This part stops a motorcycle centre stand against the frame and carries the blow into the stand. The datum is the middle of the pivot axis.

The pivot tube and both legs are 22 mm outside, with their axes in one plane. In that plane the legs start 18 mm either side of the datum and spread by 19 degrees each. They are already welded all round to the pivot tube, and the part must keep off those beads. A cross brace begins 70 mm from the axis on the leg side.

The frame's stop bar meets the part 44 mm from the axis, on the side away from the legs. It pushes from the rear, square to the plane, with 4.46 kN in the worst case. The contact may be up to 60 mm wide. Expect road salt and a bright finish. We make 20,000 a year.

Beside the pivot tube the moment is 4.46 kN × 33 mm = 147 N·m. A flat 3 mm plate would fold, so the stop is a channel, 47 mm wide. Its cheeks are about 26 mm deep at that point, which gives about 150 MPa. They taper to 11 mm at the tip, as the moment falls, and are cut to seat on the tube.

Below the tube a flat web lies against both legs. It widens to about 70 mm and ends in a small lip, bent by 30 degrees. A 22 mm waist takes the plate between the legs' beads.

At this volume one progressive die forms it from 3 mm S355 strip. Bends have 4.5 mm inside radius, with a round relief at each cheek's root. The two 9 mm holes end only 0.5 mm from the bends, so they are drilled after forming.

CAD program (CadQuery, mm):

```python
"""Stop plate. Origin on the inner face, under the middle of the pivot."""

from math import atan2, cos, radians, tan
import cadquery as cq

LUG = 3  # thickness of the plate
BEND_R = 4.5
PIVOT_D = 22
TUBE_D = 22
LEG_X, SPLAY = 18, 20
KNEE_Y = 75
KNEE_DROP = 23.5
STOP_W, STOP_L = 47, 44
STOP_HOLE_D, STOP_HOLE_X, STOP_HOLE_Y = 9, 11, 33
CHEEK_FROM, CHEEK_WRAP, CHEEK_H, CHEEK_TIP_H = 9, 5, 21.5, 3.5
RELIEF = 2  # a round relief at the root of each cheek
WAIST_W, WAIST_L, WAIST_R = 20, 11, 4  # the plate passes between the legs' welds, clear of their beads
WEB_L, WEB_LAP = 43, 2  # the web reaches just past the middle of each leg
LIP_W, LIP_AT, LIP_L, LIP_ANGLE = 53, 45, 5, 30


def leg_x(y):
    """How far out a leg's centre line lies, y from the pivot."""
    return LEG_X + y * tan(radians(SPLAY))


# The legs' plane leans this far from the stand's own, in which they splay by 20 degrees; in the legs' plane it is 19
SLOPE = atan2(KNEE_DROP, KNEE_Y)


def blank(corners):
    """A flat plate with rounded corners, its inner face on XY. Each corner is x, y, radius."""
    body = cq.Workplane("XY").polyline([(x, y) for x, y, _ in corners]).close().extrude(-LUG)
    for x, y, radius in corners:
        if radius:
            body = body.edges(cq.selectors.NearestToPointSelector((x, y, -LUG / 2))).fillet(radius)
    return body


def flange(root, flat, start, end, angle):
    """A bend and the flat beyond it. root lies on the plate's inner face, x along the bend and y outward.

    The bend runs from start to end along x."""
    bend = (
        cq.Workplane("XZ")
        .moveTo((start + end) / 2, -LUG / 2)
        .rect(end - start, LUG)
        .revolve(angle, (0, BEND_R), (1, BEND_R))
    )
    bent = bend.union(flat.rotate((0, 0, BEND_R), (1, 0, BEND_R), angle))
    return cq.Workplane(obj=bent.val().moved(root.location))


FLOOR_X = STOP_W / 2 - LUG - BEND_R
CHEEK_ROOT = cq.Plane((-FLOOR_X, 0, 0), (0, 1, 0), (0, 0, 1))
LIP_ROOT = cq.Plane((0, -LIP_AT, 0), (-1, 0, 0), (0, 0, 1))

# The floor with its web
r = LUG / 2
web_top, web_end = (leg_x(y * cos(SLOPE)) + WEB_LAP for y in (WAIST_L, WEB_L))
half = [
    (FLOOR_X, STOP_L, 0),
    (FLOOR_X, CHEEK_FROM, 0),
    (FLOOR_X - RELIEF, CHEEK_FROM, RELIEF),
    (WAIST_W / 2, -WAIST_L, WAIST_R),
    (web_top, -WAIST_L, LUG),
    (web_end, -WEB_L, 2),
    (LIP_W / 2, -WEB_L, r),
    (LIP_W / 2, -LIP_AT, 0),
]
floor = blank(half + [(-x, y, radius) for x, y, radius in reversed(half)])

# A cheek
seat = (  # seat for the pivot tube
    cq.Workplane("XY")
    .center(0, TUBE_D / 2 - BEND_R)
    .circle(PIVOT_D / 2)
    .extrude(LUG, both=True)
)
cheek = blank(
    [(STOP_L, 0, 0), (STOP_L, CHEEK_TIP_H, 2), (CHEEK_WRAP, CHEEK_H, 2), (CHEEK_FROM, 0, 0)]
).cut(seat)
left_cheek = flange(CHEEK_ROOT, cheek, CHEEK_FROM, STOP_L, 90)

# The lip
lip = blank([(LIP_W / 2, 0, 0), (LIP_W / 2, LIP_L, r), (-LIP_W / 2, LIP_L, r), (-LIP_W / 2, 0, 0)])

plate = (
    floor
    .union(left_cheek)
    .union(left_cheek.mirror("YZ"))
    .union(flange(LIP_ROOT, lip, -LIP_W / 2, LIP_W / 2, LIP_ANGLE))
    .pushPoints([(-STOP_HOLE_X, STOP_HOLE_Y), (STOP_HOLE_X, STOP_HOLE_Y)])
    .hole(STOP_HOLE_D)
)

result = plate
```
